Design the cup that carries a fan motor's magnet, closes its magnetic circuit and drives the fan wheel. Heights are from the cup's open mouth.

- Magnet: four-pole ring, 49.9 mm outside, 18 mm high, glued in flush with the mouth.
- Fan wheel: its hub seats on the cup's closed face at 22.5 mm and has three 2.4 mm pegs at radius 6.7 mm, to be staked. The hub's inner wall has a radius of 29 mm at height 4.6, narrowing to 27.1 mm at 18.
- Centre: a brass bush with a 6.96 mm spigot is peened into the closed end, its shoulder at height 21.
- Coils inside lose about 4 W. Air comes in at the mouth and must leave through the closed end, between nine ribs of the hub. Three of these ribs run out from the pegs.
- 5,000 rpm, 47 N mm, damp air.
- Yearly need: 200,000.

The cup must conduct flux, so it is steel; the soft grade DC01 also draws well. From 1.5 mm sheet the blank is about 85 mm across for a cup of 51.5 mm at mid wall. That ratio of 1.65 can be drawn in one stroke. Zinc plating keeps off rust.

Outside it measures 53 mm, which leaves 50 mm inside: the magnet plus 0.05 mm of glue all round. The inner bend radius is 3 mm. With 21 mm of depth inside, the straight wall is exactly the magnet's 18 mm, so the magnet can go up to the bend and end flush.

The closed end has a 7 mm hole for the bush and three of 2.5 mm for the pegs. Torque puts only 47 / (3 x 6.7) = 2.3 N on each peg. Nine vents of 5 mm at radius 15 mm, midway between the hub's ribs, open 177 mm² right over the coils. All holes are pierced after drawing, so they stay round and in place.

The part in OpenSCAD (millimetres):

```openscad
// Yoke.

$fn = 96;

BLADES = 9;
HUB_RIB_ANGLE = -2;
YOKE_D = 53;
YOKE_H = 22.5;
YOKE_T = 1.5;
YOKE_BEND = 3;
YOKE_VENT_R = 15;  // one between each two ribs of the hub
YOKE_VENT_D = 5;
PEGS = 3;
PEG_R = 6.7;
PEG_D = 2.5;
SPIGOT_D = 7;

eps = 0.01;

// Half section of the yoke's cup: its outside, or with inset YOKE_T its inside.
module yoke_form(inset, below = 0) {
    r = YOKE_D / 2 - inset;
    h = YOKE_H - inset;
    bend = YOKE_BEND + YOKE_T - inset;
    polygon([
        [0, -below],
        [r, -below],
        for (a = [0 : 5 : 90]) [r - bend + bend * cos(a), h - bend + bend * sin(a)],
        [0, h]
    ]);
}

module polar_array(radius, start, count) {
    for (i = [0 : count - 1])
        rotate(start + i * 360 / count)
            translate([radius, 0])
                children();
}

module yoke() {
    difference() {
        rotate_extrude($fn = 192)
            difference() {
                yoke_form(0);
                yoke_form(YOKE_T, below = eps);
            }

        translate([0, 0, YOKE_H - YOKE_T - eps])
            linear_extrude(YOKE_T + 2 * eps) {
                circle(d = SPIGOT_D);
                polar_array(PEG_R, HUB_RIB_ANGLE, PEGS)
                    circle(d = PEG_D);
                polar_array(YOKE_VENT_R, HUB_RIB_ANGLE + 180 / BLADES, BLADES)
                    circle(d = YOKE_VENT_D);
            }
    }
}

yoke();
```
